Each spring strut of a cart's wheel suspension hangs from a flat plate. Design the bracket between them.

- The strut's top eye is rubber-bushed, 24 mm wide and 22 mm across, for an M8 bolt. Its centre lies 22 mm below the plate.
- A 28 mm strut body begins 13 mm below the eye's centre. It must tilt freely on the rubber and never touch the bracket.
- Two M5 screws come down through the plate, 17 mm either side of the strut's axis, in line with the bolt.
- The bolt can be reached from one end only, with no room for a nut at the other.
- Load: about 940 N upwards when a hard hit ends the spring's travel, about 110 N downwards when the cart is lifted.
- Nearest neighbours, measured from the strut's axis: across the bolt, an upright plate 24 mm away; in line with the bolt, one on each side, two M10 screw heads that begin 27 and 28 mm away. The heads are 16 mm across, stand 10 mm down from the plate and are turned from below.
- Indoor dust; 400 a year.

The strut may rest on its rubber eye and nowhere else, and that fixes the bracket's depth. I mill it from 25.4 x 31.75 mm bar in 6061-T6, cut 45 mm long, then tumble and anodise it.

A 24.1 mm slot takes the 24 mm eye and leaves two cheeks 10.45 mm thick. They end 9.75 mm below the bolt's centre, 3.25 mm short of the strut's body. Longer cheeks would meet the body and bypass the rubber. The 10 mm base clears the top of the eye by 1 mm.

One cheek has an 8.2 mm hole and the other an M8 thread, so the bolt goes in from one side without a nut. The two M5 threads lie over the cheeks, so they can run 11 mm deep without breaking into the slot.

At 940 N the bolt presses on the cheeks with about 6 MPa.

The model, in build123d:

```python
"""Clevis."""

from build123d import *

PITCH = {3: 0.5, 4: 0.7, 5: 0.8, 6: 1, 8: 1.25, 10: 1.5}
CLEVIS_L, CLEVIS_W, CLEVIS_H, CLEVIS_SLOT, CLEVIS_BASE, CLEVIS_PIN = 45, 25.4, 31.75, 24.1, 10, 22  # the cheeks end clear of the damper's shoulder, so it hangs on its rubber eye alone
CLEVIS_SCREW_X, CLEVIS_THREAD, EYE_HOLE = 17, 11, 8.2
UNDER = (Align.CENTER, Align.CENTER, Align.MAX)
SIDES = (-1, 1)


def half_section(*points):
    """Half of a round piece's section, from (diameter, z) corners."""
    with BuildSketch(Plane.XZ) as section:
        Polygon(*[(d / 2, z) for d, z in points], align=None)
    return section.sketch


def circles(plane, d, points):
    with BuildSketch(plane) as holes:
        with Locations(*points):
            Circle(d / 2)
    return holes.sketch


def tapped(plane, d, depth, points):
    """Blind tapped holes into a face: the thread, and the drill's run beyond it."""
    core, deep = d - PITCH[d], depth + 3 * PITCH[d]
    with BuildPart() as hole:
        revolve(half_section((0, 0), (d, 0), (d, -depth), (core, -depth), (core, -deep), (0, -deep - 0.3 * core)), Axis.Z)
    return [plane * Pos(*p) * hole.part for p in points]


with BuildPart() as clevis:
    Box(CLEVIS_L, CLEVIS_W, CLEVIS_H, align=UNDER)
    with Locations((0, 0, -CLEVIS_BASE)):
        Box(CLEVIS_SLOT, CLEVIS_W, CLEVIS_H, align=UNDER, mode=Mode.SUBTRACT)
    extrude(circles(Plane.YZ, EYE_HOLE, [(0, -CLEVIS_PIN)]), amount=-CLEVIS_L, mode=Mode.SUBTRACT)
    extrude(circles(Plane.YZ, 8, [(0, -CLEVIS_PIN)]), amount=CLEVIS_L, mode=Mode.SUBTRACT)  # M8
    add(tapped(Plane.XY, 5, CLEVIS_THREAD, [(i * CLEVIS_SCREW_X, 0) for i in SIDES]), mode=Mode.SUBTRACT)

result = clevis.part
```
